- Needed: 5,000 a year, one for each small model glider, to control pitch.
- It works on both sides of the tail boom from a single control rod on the left. The boom is 16 mm wide there and has a window for it.
- Datum: middle of the hinge line, on the tailplane's underside; x left, y aft, z up; mm.
- Hinge: two soft tapes, 0.05 thick. One lies on the underside, 5 to each side of the hinge line; the other lines the groove, 3 up each face.
- The tailplane's notch is 117.6 wide. Its front face leans forward 10° from y −0.4.
- The tailplane's section carries on across it: about 3.9 high at the hinge, 3 at the rear edge. That edge lies at y 12 in the middle and y 9.4 at x ±58.
- Horn at x 16, y 5.5, in line with the flight direction: blade 1.2 x 4.8, foot 6 x 8 x 0.8, flush below.
- Swing 23° up, 22° down; air load under 5 mN m; a jam can pull 8 N at 12 above the underside.

Two separate halves would need a joiner or a second rod. One strip through the boom's window moves both sides from one horn, so I make it 116 mm long in one piece, with 0.8 mm free at each end.

It is steam-moulded foam, to keep the tail light. The section follows the tailplane and keeps 3 mm at the rear edge, which the beads can fill. Round the horn's seat they could not: its recess leaves 0.8 mm of foam ahead of it and 1.5 mm above. So the strip is moulded without the horn's seat; the slit is then cut and the recess pressed in with a hot stamp. The front face starts 0.4 mm behind the hinge line and leans back 10°, so the V-groove has room to close when the surface swings 23° up.

The horn's slit lies at x = 16, outside the boom, whose side is at x = 8. With a foot 6 mm wide, 5 mm stays free between the two. The slit runs right through, and a 1.6 mm recess takes a plate with the foot below it, so the foot lies flush and bears on the plate when the rod pulls.

Without the plate, the seat would hold in flight but not in a jam. 8 N at 12 mm is 96 N mm, and the ends of the foot would then load the foam with 96 / (6 x 8² / 6) = 1.5 MPa. Light EPP gives way at about 0.2 MPa, so the horn would tear out; the air load's 5 N mm would make only 0.08 MPa. So a plate of glass-epoxy, 50 x 8 x 0.8 mm, goes between foot and foam, its length along the hinge, centred on the horn, slit for the blade and glued to both. Spread evenly, the jam then makes 96 / (50 x 8² / 6) = 0.18 MPa. The plate twists by a few degrees, so the foam next to the horn gives first. Where it does, each millimetre of plate still carries 0.2 x 8² / 4 = 3.2 N mm, so 96 / 3.2 = 30 mm of the 50 are enough. On each side of the foot, 22 x 8 x 0.8 mm of balsa glued under the plate fills the recess, so all stays flush and passes the boom's window.

Plate and balsa add 0.6 g, 217 mm behind the glider's balance point. I ask the glider's designer to add both to the parts list, and to move the 18 g battery forward by 0.6 x 217 / 18 = 7 mm, with the finger notches that mark its place. It has 11 mm of room there.

CAD program (CadQuery, mm):

```python
"""Elevator."""

import math
import cadquery as cq

DATUM = 27  # height of the hinge line above the glider's belly
TAIL = [(0, 339, 382, 4.6, 0, 0), (28, 339.5, 381, 4.5, 0, 0), (44, 340.5, 380.5, 4.4, 0, 0), (56, 342.5, 379.5, 4.3, 0, 0), (64, 346, 379, 4.2, 0, 0),
        (72, 351, 379, 4, 0, 0), (77, 356, 379.5, 3.9, 0, 0), (81, 363, 380, 3.7, 0, 0), (83, 372, 379.5, 3.5, 0, 0)]
AEROFOIL = [(-0.3, 0), (-0.15, 0.12), (0, 0.35), (0.15, 0.6), (0.3, 0.82), (0.45, 0.97), (0.6, 1), (0.75, 0.85), (0.9, 0.5), (1, 0.2)]
ARCH = [(0.09, 0), (0.2, 0.6), (0.38, 1), (0.58, 0.6), (0.76, 0)]  # share of the chord, share of the arch
TRAILING_EDGE = 3  # the thinnest wall that the beads fill
ELEVATOR_Y, ELEVATOR_L = 370, 116
HINGE_GAP = 0.8
HINGE_BEVEL = 10
HORN_H = 12
HORN_T = 1.2
HORN_ROOT = 4.8
FOOT_L, FOOT_T = 8, 0.8
SPREADER_L, SPREADER_T = 50, 0.8  # glass-epoxy plate between the horn's foot and the foam, as wide as the foot is long
HORN_AFT = 5.5
BEND_R = 1.6
Z_STRAIGHT = 0.4
BARREL_IN = 1.7
STUD_PLAY = 0.3
STAND_OFF = HORN_T / 2 + STUD_PLAY + BARREL_IN
ARM_T = 1
ARM_TOP = 18.8
ELEVATOR_SERVO_X = -1.5
ARM_MID = ARM_TOP - ARM_T / 2
ELEVATOR_HORN_X = ELEVATOR_SERVO_X + ARM_MID + Z_STRAIGHT / 2 + BEND_R - STAND_OFF


def eased(rows, count):
    """Rows at even steps, on curves that pass through the given ones and never overshoot them."""
    steps = [math.dist(a[:4], b[:4]) for a, b in zip(rows, rows[1:])]
    rates = [[(v - u) / h for u, v in zip(a, b)] for a, b, h in zip(rows, rows[1:], steps)]
    slopes = [rates[0], *([2 * p * q / (p + q) if p * q > 0 else 0 for p, q in zip(a, b)] for a, b in zip(rates, rates[1:])), rates[-1]]
    out = []
    for i in range(count):
        s, k = i * sum(steps) / (count - 1), 0
        while k < len(steps) - 1 and s > steps[k]:
            s, k = s - steps[k], k + 1
        t, h = s / steps[k], steps[k]
        out.append([(1 + 2 * t) * (1 - t) ** 2 * a + t * (1 - t) ** 2 * h * p + t * t * (3 - 2 * t) * b + t * t * (t - 1) * h * q
                    for a, b, p, q in zip(rows[k], rows[k + 1], slopes[k], slopes[k + 1])])
    return out


def aerofoil(x, lead, trail, thick, rise, arch):
    chord, base = trail - lead, DATUM + rise
    blunt = TRAILING_EDGE - AEROFOIL[-1][1] * thick
    points = [cq.Vector(x, lead + chord * s * s, base + thick * h + blunt * max(s - 0.5, 0) ** 2 * 4) for s, h in AEROFOIL]
    ends = [cq.Vector(0, 2 * AEROFOIL[0][0] * chord, 0), cq.Vector(0, 2 * chord, 4 * blunt - 3.2 * thick)]
    heel = cq.Vector(x, lead + chord, base)
    skin = cq.Edge.makeSpline(points, tangents=ends, parameters=[s for s, _ in AEROFOIL], scale=False)
    below = [cq.Vector(x, lead + chord * share, base + arch * h) for share, h in ARCH]
    underside = cq.Edge.makeSpline(below, tangents=[cq.Vector(0, chord, 0)] * 2, parameters=[share for share, _ in ARCH], scale=False)
    return cq.Wire.assembleEdges([skin, cq.Edge.makeLine(points[-1], heel), cq.Edge.makeLine(heel, below[-1]), underside])


def both_sides(rows, count):
    half = eased(rows, count)
    return [(-r[0], *r[1:]) for r in half[:0:-1]] + half


TAIL_ROWS = both_sides(TAIL, 16)


def tail_skin():
    return cq.Workplane(obj=cq.Solid.makeLoft([aerofoil(*row) for row in TAIL_ROWS]))


def flap_room(x0, x1, high=12, long=25):
    """All behind a hinge's bevel."""
    slope = math.tan(math.radians(HINGE_BEVEL))
    return (
        cq.Workplane("YZ", origin=(x0, 0, 0))
        .polyline([(HINGE_GAP / 2 - slope, -1), (long, -1), (long, high), (HINGE_GAP / 2 + slope * high, high)])
        .close()
        .extrude(x1 - x0)
    )


def horn_room():
    """The slit for a horn's blade and the recess for its foot and the plate above it, both made after moulding."""
    deep = FOOT_T + SPREADER_T
    return (
        cq.Workplane("XY")
        .box(SPREADER_L, FOOT_L, 2 * deep)
        .union(cq.Workplane("XY").box(HORN_T, HORN_ROOT, HORN_H / 2, centered=(True, True, False)))
    )


result = (
    tail_skin()
    .translate((0, -ELEVATOR_Y, -DATUM))
    .intersect(flap_room(-ELEVATOR_L / 2, ELEVATOR_L / 2))
    .cut(horn_room().translate((ELEVATOR_HORN_X, HORN_AFT, 0)))
)
```
